Between the copper and the iron of a 320 V motor winding there has to be insulation in every slot, 3,600 slots a year. Seen from the motor's axis, a slot lies between two teeth 9 mm wide and 40 degrees apart. It begins at 26.4 mm radius behind a mouth 3 mm wide and ends on straight yoke faces 33 mm from the axis, with R0.5 corners. The iron is 28 mm long. At each end a moulded cap has its ring 3.1 mm above the iron and laps whatever stands out of the slot. Wire of 0.5 mm is wound straight into the slot, and the winding may reach 155 °C. After winding, a polyester wedge 8.4 mm wide and 0.5 mm thick is slid in between the wire and the mouth, over the slot's full insulated length. Wire and iron need about 3 mm of surface between them at the slot's ends.

Every tenth of a millimetre here is taken from the copper, so I use polyester film only 0.25 mm thick, faced with aramid for the heat. A laser cuts the blank and it is folded hot over a form, which needs no die.

The liner follows the slot's wall with 0.02 mm of play. Its bends are R0.3 inside and so 0.55 mm outside, which clears the iron's R0.5 corners. At the mouth its lips turn in behind the tooth tips and stop 1.8 mm from the slot's middle, 0.3 mm short of the opening, so the needle doesn't catch them. That leaves a strip of bare iron on each side of the mouth, so the slot isn't insulated until the wedge is in: it lies on the lips and laps each by 2.4 mm.

It is 34 mm long. That puts 3 mm of cuff beyond the iron at each end, which gives the surface distance asked for and still leaves 0.1 mm under the cap's ring.

The model, in CadQuery:

```python
"""Slot liner."""

from math import cos, radians, sin
import cadquery as cq


def polar(r, angle):
    return r * cos(radians(angle)), r * sin(radians(angle))


SHEET_T = 0.5
SHEETS = 56
TEETH = 9
TOOTH_W = 9
YOKE_AT = 33
TIP_AT = 26.4
LINER_T, LINER_R, LINER_PLAY, LINER_LIP = 0.25, 0.3, 0.02, 1.8
CUFF = 3
STACK_L = SHEETS * SHEET_T
LINER_L = STACK_L + 2 * CUFF
TOOTH_STEP = 360 / TEETH


def slot_corners(inset=0):
    """One side of a slot that lies along x: where tooth tip and tooth meet, where tooth and yoke meet, and the slot's root."""
    c, s = polar(1, TOOTH_STEP / 2)
    flank, yoke, tip = TOOTH_W / 2 + inset, YOKE_AT - inset, TIP_AT + inset
    return [(tip, (tip * s - flank) / c), (yoke * c + flank * s, yoke * s - flank * c), (yoke / c, 0)]


def liner_line(inset):
    """The corners of a slot liner all round, so far inside the slot's wall."""
    side = slot_corners(inset)
    return side + [(x, -y) for x, y in side[-2::-1]]


outer, inner = liner_line(LINER_PLAY), liner_line(LINER_PLAY + LINER_T)
bore = cq.Workplane("XY").polyline(inner).close().extrude(LINER_L).edges("|Z").fillet(LINER_R)
# the mouth between the two lips
mouth = cq.Workplane("XY").center(TIP_AT, 0).rect(4 * LINER_T, 2 * LINER_LIP).extrude(LINER_L)
liner = (
    cq.Workplane("XY")
    .polyline(outer)
    .close()
    .extrude(LINER_L)
    .edges("|Z")
    .fillet(LINER_R + LINER_T)
    .cut(bore)
    .cut(mouth)
)

result = liner
```
